A plug's grip screws onto its front housing, and this small latch stops the joint from being undone by hand. All depths are from the joint face.

It lives in a channel in the grip, 8.6 x 3.4 mm at its floor, 9 x 3.8 at the face and 19.9 deep, at 35.7 mm from the plug's axis. A spring 2.8 mm across pushes it out with 3 N when locked, 6 N when drawn back. The front housing has a notch 11.2 mm wide and 2.2 deep to receive it. The channel's outer wall has a window 5 mm wide, from 3 to 19 mm deep, through which a screwdriver pulls the latch back clear of the face.

It mustn't jump out when the housing is open. Someone who loosens the cable gland while holding the front twists the joint with 5 N m, or 140 N on the latch. It works in dust and damp. 50,000 a year.

The latch slides, and a part of it must spring, so acetal, injection moulded, fits both. The body is 8.2 x 3 mm, 0.2 mm clear on each side at the channel's floor and 0.4 at the face, and 17 mm long, which leaves 2.9 mm of travel. The nose stands 2 mm out, so drawn back it lies 0.9 mm below the face. It meets the notch's side over 3 x 2 mm: 140 / 6 = 23 MPa.

A tongue 10 mm long and 1.2 thick is cut free in the middle, with a barb 1.3 mm proud. The barb snaps into the window and stops at its front edge, which keeps the latch in. Pressing it flush strains the tongue by about 1.5 x 1.2 x 1.3 / 9.4² = 2.6%.

The screwdriver's slot lies 15 mm deep and stays inside the window. The gate sits in a 0.5 mm pocket in one side, so its stub can't rub in the channel.

The part in FreeCAD (millimetres):

```python
"""Locking slide."""

import FreeCAD as App
import Part
from FreeCAD import Vector

SLIDE_W = 8.2
SLIDE_T = 3
SLIDE_L = 17
SLIDE_NOSE = 2
TONGUE_W, TONGUE_T, TONGUE_L, TONGUE_Z, TONGUE_BARB = 3.6, 1.2, 10, -3, 1.3
WINDOW_W = 5
SLIDE_GATE_Z, SLIDE_GATE_L, GATE_SINK = -14.5, 2.5, 0.5

face = SLIDE_T / 2
slide = Part.makeBox(SLIDE_T, SLIDE_W, SLIDE_NOSE + SLIDE_L,
                     Vector(-face, -SLIDE_W / 2, -SLIDE_L))
window = Part.makeBox(SLIDE_T, TONGUE_W + 2, TONGUE_L + 1,
                      Vector(-face, -(TONGUE_W + 2) / 2, TONGUE_Z - TONGUE_L))
slide = slide.cut(window)

# Sprung tongue, whose barb stands in the window
points = [
    (face - TONGUE_T, TONGUE_Z),
    (face + TONGUE_BARB, TONGUE_Z),
    (face + TONGUE_BARB, TONGUE_Z - 0.6),
    (face, TONGUE_Z - 3.5),
    (face, TONGUE_Z - TONGUE_L),
    (face - TONGUE_T, TONGUE_Z - TONGUE_L),
]
profile = Part.makePolygon([Vector(x, -TONGUE_W / 2, z) for x, z in points + points[:1]])
tongue = Part.Face(profile).extrude(Vector(0, TONGUE_W, 0))
slide = slide.fuse(tongue).removeSplitter()

# Slot for a screwdriver
slot_w = WINDOW_W - 0.6
slot = Part.makeBox(2.4, slot_w, 1.2,
                    Vector(face - 2.4 / 2, -slot_w / 2, 2 - SLIDE_L - 1.2 / 2))
slide = slide.cut(slot)

# Pocket that keeps the gate off the channel's wall
pocket = Part.makeBox(SLIDE_T, 2 * GATE_SINK, SLIDE_GATE_L,
                      Vector(-face, SLIDE_W / 2 - GATE_SINK, SLIDE_GATE_Z - SLIDE_GATE_L / 2))
slide = slide.cut(pocket)

result = slide.removeSplitter()
Part.show(result)
```
